Hold a small round motor down on the plastic deck of a toy car, so that knocks in play don't lift it out of its seat; its own torque is only 0.05 mN m. The datum is the deck point under the motor's axis at the rear end of its can. The can is 6 mm across and 14 mm long, with its axis 3 mm above the deck, and two 2 mm screws with 3.2 mm heads enter the deck 5 mm to either side of the axis, 3.1 mm forward of the datum. A child fits the piece from above and needs it to stay put while starting the screws. A solar panel begins 10 mm to one side of the axis, edges must be safe to touch, and 200,000 cars are built a year.

Staying put before the screws are in calls for a spring, so this is an arch of half-hard C260 brass strip, 0.25 mm thick. Its legs lean in by 5 degrees, which brings the rounded knees to 5.5 mm apart. They snap over the 6 mm can from above, at an estimated 3 N.

Thin strip also leaves room for the screws: the heads pass the seated arch with 5 - 1.6 - 3.25 = 0.15 mm to spare. The arch is 7.5 mm wide along the can. The feet are 10 mm long and end 7.4 mm from the axis, short of the panel.

Each foot has two 2.2 mm holes, 5.5 mm apart, though only one takes a screw. The clamp is then symmetrical and fits either way round.

The strip is pierced and blanked in a die, then formed over a mandrel. Tumbling takes off the sharp edges before nickel plating.

CAD program (CadQuery, mm):

```python
"""Motor clamp: the feet lie on z = 0 and +y points forward along the can.

The origin is under the motor's axis, 5.85 mm forward of the brief's datum, so the screws take the holes at y = -2.75.
"""

from math import cos, radians, sin
import cadquery as cq

HOLE_XS = (-27.5, -22.5, -12.5, 0, 12.5, 22.5, 27.5)
MOTOR_X = (HOLE_XS[1] + HOLE_XS[2]) / 2  # between the two holes that take the clamp screws
MOTOR_D = 6
CLAMP_T = 0.25
CLAMP_GRIP = 0.04  # the arch is drawn this far into the can
ARCH_R = MOTOR_D / 2 - CLAMP_GRIP
ARCH_W = 7.5
ARCH_TUCK = 5  # the legs lean in, degrees: their round knees, 5.5 apart, spring over the can from above with 3 N
CLAMP_BEND_R = 0.3
KNEE_Z = CLAMP_T + CLAMP_BEND_R  # centre of the bend between leg and foot
KNEE_X = (ARCH_R + KNEE_Z - (MOTOR_D / 2 - KNEE_Z) * sin(radians(ARCH_TUCK))) / cos(radians(ARCH_TUCK))
FOOT_X = (3.4, 7.4)
FOOT_W = 10
FOOT_CORNER = 0.8
FOOT_HEEL = 0.3
CLAMP_HOLE_D = 2.2  # a close fit on the screws; the two spare holes take the same size
CLAMP_HOLE_X = MOTOR_X - HOLE_XS[1]
CLAMP_HOLE_PITCH = 5.5


def around(x, z, r, angle):
    return x + r * cos(radians(angle)), z + r * sin(radians(angle))


arch, knee, left_knee = (0, MOTOR_D / 2), (KNEE_X, KNEE_Z), (-KNEE_X, KNEE_Z)
knee_mid = (180 - ARCH_TUCK + 270) / 2  # halfway round the bend

# Arch, with its legs and knees
strap = (
    cq.Workplane("XZ")
    .moveTo(FOOT_X[0], 0)
    .lineTo(KNEE_X, 0)
    .threePointArc(around(*knee, KNEE_Z, knee_mid), around(*knee, KNEE_Z, 180 - ARCH_TUCK))
    .lineTo(*around(*arch, ARCH_R, -ARCH_TUCK))
    .threePointArc(around(*arch, ARCH_R, 90), around(*arch, ARCH_R, 180 + ARCH_TUCK))
    .lineTo(*around(*left_knee, KNEE_Z, ARCH_TUCK))
    .threePointArc(around(*left_knee, KNEE_Z, 180 - knee_mid), (-KNEE_X, 0))
    .lineTo(-FOOT_X[0], 0)
    .lineTo(-FOOT_X[0], CLAMP_T)
    .lineTo(-KNEE_X, CLAMP_T)
    .threePointArc(around(*left_knee, CLAMP_BEND_R, 180 - knee_mid), around(*left_knee, CLAMP_BEND_R, ARCH_TUCK))
    .lineTo(*around(*arch, ARCH_R + CLAMP_T, 180 + ARCH_TUCK))
    .threePointArc(around(*arch, ARCH_R + CLAMP_T, 90), around(*arch, ARCH_R + CLAMP_T, -ARCH_TUCK))
    .lineTo(*around(*knee, CLAMP_BEND_R, 180 - ARCH_TUCK))
    .threePointArc(around(*knee, CLAMP_BEND_R, knee_mid), (KNEE_X, CLAMP_T))
    .lineTo(FOOT_X[0], CLAMP_T)
    .close()
    .extrude(ARCH_W / 2, both=True)
)

# Foot with two holes
foot = (
    cq.Workplane("XY")
    .center(sum(FOOT_X) / 2, 0)
    .rect(FOOT_X[1] - FOOT_X[0], FOOT_W)
    .extrude(CLAMP_T)
    .edges("|Z and >X")
    .fillet(FOOT_CORNER)
    .edges("|Z and <X")
    .fillet(FOOT_HEEL)
    .faces(">Z")
    .workplane(origin=(0, 0, 0))
    .pushPoints([(CLAMP_HOLE_X, -CLAMP_HOLE_PITCH / 2), (CLAMP_HOLE_X, CLAMP_HOLE_PITCH / 2)])
    .hole(CLAMP_HOLE_D)
)

result = strap.union(foot).union(foot.mirror("YZ"))
```
